The lift's head shaft runs in two flange bearings on top of the mast. This part carries one of them; 80 a year.

It stands on a beam 510 mm long and 90 mm wide, flush with the beam's outer side. From the beam's front end and top face, the shaft axis is 165 mm back and 90 mm up. The bearing sits on the inner side, 130 mm square, with four M14 bolts at 102 mm square. A rib 175 mm high backs the part at its front end.

The shaft is 40 mm thick here. It comes as one long assembly, with its sprocket and bearings already on, and has to be lowered in from above.

At peak the bearing pulls 5 kN toward the rear and 2.5 kN down.

Since the shaft can't be threaded through sideways, the plate has a slot open at the top. It is 54 mm wide, so the 40 mm shaft has 7 mm on either side, and the bearing's flange then bridges it.

I laser-cut the plate from 8 mm S235, with 15.5 mm holes for the M14 bolts. It is 175 mm high to match the rib and surround the bearing, then slopes to 50 mm at the rear, where nothing is mounted.

The foot is relieved by 3 mm over 400 mm. It therefore stands on two 55 mm ends, which are welded, and doesn't rock on a beam that is slightly crowned. Those ends have 2 x 55 x 8 = 880 mm², so the 5 kN pull shears them at about 6 MPa.

The model, in CadQuery:

```python
"""Cheek."""

import cadquery as cq

CLEAR = {3: 3.4, 4: 4.5, 5: 5.5, 6: 6.6, 8: 9, 10: 11, 12: 13.5, 14: 15.5, 20: 21}  # ISO 273
UCF208_BOLTS = 102
TUBE = 90
MAST_DEPTH = 510
POST_TOP = 2350
HEAD_TOP = POST_TOP + TUBE
CHEEK_T = 8
CHEEK_H = 175
CHEEK_FLAT = 285
CHEEK_HEEL = 50
CHEEK_RELIEF = (400, 3)  # between the welded ends of its foot
CHEEK_SLOT = 54  # the head shaft drops in from above
SHAFT_X = 165
SHAFT_Z = 2530

plate = (
    cq.Workplane("XY")
    .polyline([(0, 0), (MAST_DEPTH, 0), (MAST_DEPTH, CHEEK_HEEL), (CHEEK_FLAT, CHEEK_H), (0, CHEEK_H)])
    .close()
    .extrude(CHEEK_T)
)
relief = (
    cq.Workplane("XY")
    .center(MAST_DEPTH / 2, 0)
    .slot2D(CHEEK_RELIEF[0], 2 * CHEEK_RELIEF[1])
    .extrude(CHEEK_T)
)
slot = (
    cq.Workplane("XY")
    .center(SHAFT_X, SHAFT_Z - HEAD_TOP + CHEEK_H / 2)
    .slot2D(CHEEK_H + CHEEK_SLOT, CHEEK_SLOT, 90)
    .extrude(CHEEK_T)
)
bolts = (  # UCF208 flange
    cq.Workplane("XY")
    .center(SHAFT_X, SHAFT_Z - HEAD_TOP)
    .rarray(UCF208_BOLTS, UCF208_BOLTS, 2, 2)
    .circle(CLEAR[14] / 2)
    .extrude(CHEEK_T)
)

result = plate.cut(relief).cut(slot).cut(bolts)
```
